One of two side plates that form a robot's torso, this one links the left shoulder to the hip. Its inner face lies 100 mm from the midplane. In the plate's plane, the shoulder axis is at y = 29, z = 0 and the hip axis at y = 274, z = 0 mm. An arm drive seats on the outer face: 56 mm barrel, 70 mm flange, six M3 screws on 62 mm and a 3 mm dowel on the same circle, midway between two screws and 30 degrees below the line to the hip. At the hip, a 52 x 7 mm ball bearing enters from inside. A deck between the plates has M5 threads at y = 98 and 166, z = -20.8. Shell screws, M3, enter both ends 8 degrees below level, pointing at the axes, 103.5 mm from the midplane. The shell leaves 58.9 mm around both axes. The arm puts up to 64 N m on its seat in any direction, the peak of its drives at starts and stops, and the hip carries its share of 26 kg. 100 a year.

The plate is flat with two precise bores, so I cut it by laser from 9.53 mm 6061-T6 and bore the seats on the mill. There the dowel's hole is also reamed, the arm's six screw holes are drilled, and both ends are drilled and tapped M3. The bearing needs 7 mm of depth, and this thickness leaves a 2.5 mm shoulder behind it, opened to 48 mm. The arm's seat is bored from outside and the bearing's from inside.

The outline ends 52 mm beyond each axis and is 88 mm high, with 31 mm corners that stay inside the shell. Between the axes a window of 135 x 34 mm takes out weight, and the lower edge rises to z = -33.

Between the two seats, the weakest section is at the deck's rear screw, where 37.5 mm of height is left. If the arm bends the plate sideways with 64 N m, that gives 64,000 / (37.5 × 9.53² / 6) = 113 MPa, even without help from the deck. That is under half of the 240 MPa that 6061-T6 bears before it yields.

The model, in CadQuery:

```python
"""Left torso plate."""

import math
import cadquery as cq

HIP = (274, 338)
SHOULDER = (29, 338)
PLATE = 9.53
LEAD_IN = 0.4
PIN_D = 3
REAMED = 0.02
CLEAR = {2: 2.4, 2.5: 2.9, 3: 3.4, 4: 4.5, 5: 5.5, 6: 6.6, 8: 9}  # ISO 273 clearance holes

ARM_DRIVE = dict(barrel_d=56, mount_pcd=62, mount_count=6, mount_m=3, plug=-30)

FORK_X = 100
STUB_BEARING = (40, 52, 7)
TORSO_R = 61
FRAME_END, FRAME_HALF, LUG_X, LUG_ANGLE = 52, 44, 103.5, -8
DECK_TOP = -16
DECK_SCREWS = (98, 166)


def polar(d, angles, centre=(0, 0)):
    return [(centre[0] + d / 2 * math.cos(math.radians(a)), centre[1] + d / 2 * math.sin(math.radians(a))) for a in angles]


def bolt_circle(d, count, centre=(0, 0), zero=0):
    """Holes that straddle the angle zero."""
    return polar(d, [zero + (k + 0.5) * 360 / count for k in range(count)], centre)


def seat(d, y, mouth, end, lead_in=LEAD_IN):
    """A bore with a chamfer at its mouth."""
    inward = math.copysign(lead_in, end - mouth)
    return (
        cq.Workplane("XY")
        .polyline([(mouth, y), (mouth, y + d / 2 + lead_in), (mouth + inward, y + d / 2), (end, y + d / 2), (end, y)])
        .close()
        .revolve(360, (0, y), (1, y))
    )


TORSO_ENDS = (SHOULDER[0], HIP[0])
DECK_MIDDLE = DECK_TOP - PLATE / 2


def lug_screws():
    """Where each of the shell's screws passes the shell's outer face, and the way its head looks."""
    ways = [cq.Vector(0, way * math.cos(math.radians(LUG_ANGLE)), math.sin(math.radians(LUG_ANGLE))) for way in (-1, 1)]
    return [(cq.Vector(-LUG_X, y, 0) + way * TORSO_R, way) for y, way in zip(TORSO_ENDS, ways)]


def make_left_torso_plate():
    inner, outer = -FORK_X, -(FORK_X + PLATE)
    front, rear = SHOULDER[0] - FRAME_END, HIP[0] + FRAME_END
    shoulder = (SHOULDER[0], 0)
    _, bearing_d, bearing_w = STUB_BEARING
    mount_spots = bolt_circle(ARM_DRIVE["mount_pcd"], ARM_DRIVE["mount_count"], shoulder, ARM_DRIVE["plug"])
    arm_dowel = polar(ARM_DRIVE["mount_pcd"], [ARM_DRIVE["plug"]], shoulder)
    window = (
        cq.Workplane("YZ", origin=(outer, 0, 0))
        .center((80 + 215) / 2, (-6 + 28) / 2)
        .rect(215 - 80, 28 + 6)
        .extrude(PLATE)
        .edges("|X")
        .fillet(12)
    )

    piece = (
        cq.Workplane("YZ", origin=(outer, 0, 0))
        .polyline([
            (front, -FRAME_HALF), (85, -FRAME_HALF), (105, -33), (195, -33), (215, -FRAME_HALF), (rear, -FRAME_HALF),
            (rear, FRAME_HALF), (front, FRAME_HALF),
        ])
        .close()
        .extrude(PLATE)
        .edges("|X exc (<Y or >Y)")
        .fillet(20)
        .edges("|X and (<Y or >Y)")
        .fillet(31)
        .cut(window)
        .cut(seat(ARM_DRIVE["barrel_d"], SHOULDER[0], outer, inner))
        .pushPoints(mount_spots)
        .circle(CLEAR[ARM_DRIVE["mount_m"]] / 2)
        .cutBlind(PLATE)
        .pushPoints(arm_dowel)
        .circle((PIN_D + REAMED) / 2)
        .cutBlind(PLATE)
        .cut(seat(bearing_d, HIP[0], inner, inner - bearing_w))
        .pushPoints([(HIP[0], 0)])
        .circle((bearing_d - 4) / 2)
        .cutBlind(PLATE)
        .pushPoints([(y, DECK_MIDDLE) for y in DECK_SCREWS])
        .circle(CLEAR[5] / 2)
        .cutBlind(PLATE)
    )
    for spot, way in lug_screws():
        screw = cq.Workplane(cq.Plane(origin=spot, xDir=(1, 0, 0), normal=way)).circle(3 / 2).extrude(-19)
        piece = piece.cut(screw)
    return piece


result = make_left_torso_plate()
```
